Heavy single-core cables rise from the floor of a 1250 A switch cabinet to their terminals. Below each group of terminals a cross rail must hold them, by cleats with M8 bolts that the installer places. Neighbouring phases are 80 mm apart.

The rail spans two side rails whose inner faces are 677 mm apart. Each has two lines of 4.5 mm round holes, 25 mm apart, with 25 mm pitch from front to back. They take 5.5 mm thread-forming screws.

Two loads count. All the site's cables together weigh 1,000 N; assume that they hang on one rail, spread over its length. In a short circuit of 52 kA peak the phases push each other sideways with 6.8 kN per metre. About 0.36 m of cable bears on each cleat, so the outer ones pull along the rail with 2.4 kN, in opposite directions.

It is dry inside the cabinet. Quantity: 900 a year.

Both loads call for a channel with its web upright: the weight bends it the stiff way, and the fault force runs along it. I make it from 1.5 mm galvanised DX51D, laser cut and bent, with a 48 mm web and 40 mm legs.

Under the cables' weight the stress is 1,000 x 677 / 8 / 3,110 = 27 MPa. In a fault, the 171 mm² left beside a slot carries 2,400 / 171 = 14 MPa. But the cables stand off the web. With their middle 25 mm ahead of it, the pull also bends the rail the weak way, and this sets the depth of the legs. Legs of 15 mm would carry the weight, but in a fault their edges would see 2,400 x 29 / 175 = 398 MPa, and DX51D may yield at 140 MPa. With 40 mm it is 2,400 x 39 / 1,140 = 82 MPa. The rail with its cleats and cables is still to be tested.

The web has 25 slots of 18 x 9 mm at 25 mm pitch. The phases' 80 mm does not match that pitch, but with the slots' length an M8 bolt is never more than 8 mm from where the installer wants it.

At each end the web turns back as a tab that lies flat on the side rail. Two 6 mm holes in it, 25 mm apart, meet the side rail's two lines, so the joint cannot turn under load. They lie 43 mm behind the web's face, just past the legs' edges, because between the legs a driver would have no room in line with the screws.

The model, in FreeCAD:

```python
"""Cable rail. Spans the side rails along x, its web's outside on z = 0; the slots take the M8 cleats of the site's cables."""

import FreeCAD as App
import Part
from FreeCAD import Vector

BOTH = (1, -1)
CLEAR = {3: 3.4, 4: 4.5, 5: 5.5, 6: 6.6, 8: 9, 10: 11, 12: 13.5}
SHEET = 1.5  # thickness and inner bend radius of frame, covers and rails
OPENING = 340  # half the room between the cabinet's posts, on which the side rails lie
GRID = 25
GRID_CLEAR = 6
RAIL_H = 48
RAIL_X = OPENING - SHEET
TAB_SCREW = 43  # just past the legs' edges, where a driver has room
CABLE_RAIL_W = 40  # depth of the legs; in a fault the cables, ahead of the web, bend the rail the weak way


def rounded_block(width, length, depth, z, radius):
    """A block standing on height z, its two lower edges along y rounded."""
    block = Part.makeBox(width, length, depth, Vector(-width / 2, -length / 2, z))
    edges = [e for e in block.Edges
             if abs(e.CenterOfMass.z - z) < 1e-6 and abs(e.CenterOfMass.y) < 1e-6]
    return block.makeFillet(radius, edges)


def channel(width, depth, thickness, length):
    """A U along y with its back's outside on z = 0 and its legs toward +z."""
    outer = rounded_block(width, length, depth, 0, 2 * thickness)
    inner = rounded_block(width - 2 * thickness, length, depth, thickness, thickness)
    return outer.cut(inner)


def slot(overall, width, height):
    """A slot along x, centred on the origin, from z = 0 up."""
    r = width / 2
    x = overall / 2 - r
    outline = Part.Wire([
        Part.LineSegment(Vector(-x, -r, 0), Vector(x, -r, 0)).toShape(),
        Part.Arc(Vector(x, -r, 0), Vector(x + r, 0, 0), Vector(x, r, 0)).toShape(),
        Part.LineSegment(Vector(x, r, 0), Vector(-x, r, 0)).toShape(),
        Part.Arc(Vector(-x, r, 0), Vector(-x - r, 0, 0), Vector(-x, -r, 0)).toShape(),
    ])
    return Part.Face(outline).extrude(Vector(0, 0, height))


tab, legs = RAIL_H / 2 - 3 * SHEET, RAIL_X - 3 * SHEET
rail = channel(RAIL_H, CABLE_RAIL_W, SHEET, 2 * legs).rotated(Vector(0, 0, 0), Vector(0, 0, 1), 90)
rail = rail.fuse(channel(2 * RAIL_X, TAB_SCREW + 9, SHEET, 2 * tab)).removeSplitter()

cleat_slot = slot(18, CLEAR[8], SHEET)
slots = [cleat_slot.translated(Vector(i * GRID, 0, 0)) for i in range(-12, 13)]
pins = [Part.makeCylinder(GRID_CLEAR / 2, 2 * RAIL_X, Vector(-RAIL_X, s * GRID / 2, TAB_SCREW), Vector(1, 0, 0))
        for s in BOTH]
rail = rail.cut(slots + pins)

result = rail
Part.show(result)
```
